To tension the lift's belt, an M5 x 45 screw draws the gearhead along its base plate until each run carries 300 N. Something has to hold the head of that screw. Once the belt is set, the gearhead is clamped, and this part only has to stay put.

Take the gearhead's back face at mid-travel as x = 0, with x running away from it, the base's top as z = 0 and the screw's axis as y = 0. The gearhead has an M5 thread, 16 mm deep, at z = 20, and moves 4 mm either way. I want 10 mm of thread engaged at mid-travel. The base is 6 mm aluminium with M5 threads at x = 51, y = ±14. The belt pulls the gearhead away with 540 N. The sliding foot under the gearhead reaches x = 12 at most. Dry indoor air; 150 a year.

A 45 mm screw with 10 in the thread puts its head 35 from the gearhead, so I need an upright with its back at x = 35, tied to screws at x = 51. That is an angle: one bend in 3 mm S235, laser-cut and zinc plated.

The foot points away from the gearhead. There it meets its threads, stays clear of the sliding foot and leaves the draw screw's head open to a key. It is 28 long and 50 wide, with two 5.5 holes. The upright is 30 high, with a 5.5 hole at 20.

The screw's pull bends the upright at its root: 540 × 18.5/(50 × 3²/6) = 133 MPa, which S235 carries; 2 mm sheet would see about 300 and yield. The same pull tries to tip the bracket over the start of its bend, 13 mm from the foot's screws, and they hold that with 540 × 20/13/2, about 415 N each. At the ends of travel the draw screw keeps 6 to 14 mm in its thread.

The part in FreeCAD (millimetres):

```python
"""Tension bracket."""

import math

import FreeCAD as App
import Part
from FreeCAD import Vector

LEFT = Vector(1, 0, 0)
UP = Vector(0, 0, 1)
CLEAR = {3: 3.4, 4: 4.5, 5: 5.5, 6: 6.6, 8: 9.0}  # ISO 273 medium
FRAME_T = 3
TENSION_H = 20
TENSION_SCREWS = [(-19, -14), (-19, 14)]


def holes(part, spots, d, way=UP):
    reach = part.BoundBox.DiagonalLength
    return part.cut([Part.makeCylinder(d / 2, 2 * reach, Vector(*spot) - way * reach, way) for spot in spots])


def rounded(line, radii):
    """The edges of a line through points, with an arc at each inner point."""
    edges = []
    start = line[0]
    for a, p, b, r in zip(line, line[1:], line[2:], radii):
        u = (a - p).normalize()
        v = (b - p).normalize()
        half = u.getAngle(v) / 2
        before = p + u * (r / math.tan(half))
        after = p + v * (r / math.tan(half))
        middle = p + (u + v).normalize() * (r / math.sin(half) - r)
        edges.append(Part.LineSegment(start, before).toShape())
        edges.append(Part.Arc(before, middle, after).toShape())
        start = after
    edges.append(Part.LineSegment(start, line[-1]).toShape())
    return edges


def bent(points, t, radii=None):
    """The section of a sheet that lies to the left of a line; radii are the inside ones, t if left out."""
    line = [Vector(x, 0, z) for x, z in points]
    ways = [(b - a).normalize() for a, b in zip(line, line[1:])]
    lefts = [Vector(-w.z, 0, w.x) for w in ways]
    other = [p + (a + b) * (t / (1 + a.dot(b))) for p, a, b in zip(line, lefts[:1] + lefts, lefts + lefts[-1:])]
    turns = [(r, a.cross(b).y < 0) for r, a, b in zip(radii or [t] * len(line), ways, ways[1:])]
    edges = rounded(line, [r + t * left for r, left in turns])
    edges.append(Part.LineSegment(line[-1], other[-1]).toShape())
    edges += rounded(other[::-1], [r + t * (not left) for r, left in turns[::-1]])
    edges.append(Part.LineSegment(other[0], line[0]).toShape())
    return Part.Face(Part.Wire(edges))


def make_tension_bracket():
    """Its screw draws the gearhead toward it until the belt has 300 N in each run; then the sliding foot under the gearhead is tightened.
    Here x runs toward the gearhead, from the upright's near face: x = 0 is the brief's x = 32, and the foot's holes at -19 are its 51."""
    section = bent([(-28, 0), (0, 0), (0, TENSION_H + 10)], FRAME_T)
    bracket = section.translated(Vector(0, -25, 0)).extrude(Vector(0, 50, 0))
    bracket = holes(bracket, TENSION_SCREWS, CLEAR[5])
    bracket = holes(bracket, [(0, 0, TENSION_H)], CLEAR[5], LEFT)
    return bracket


result = make_tension_bracket()
Part.show(result)
```
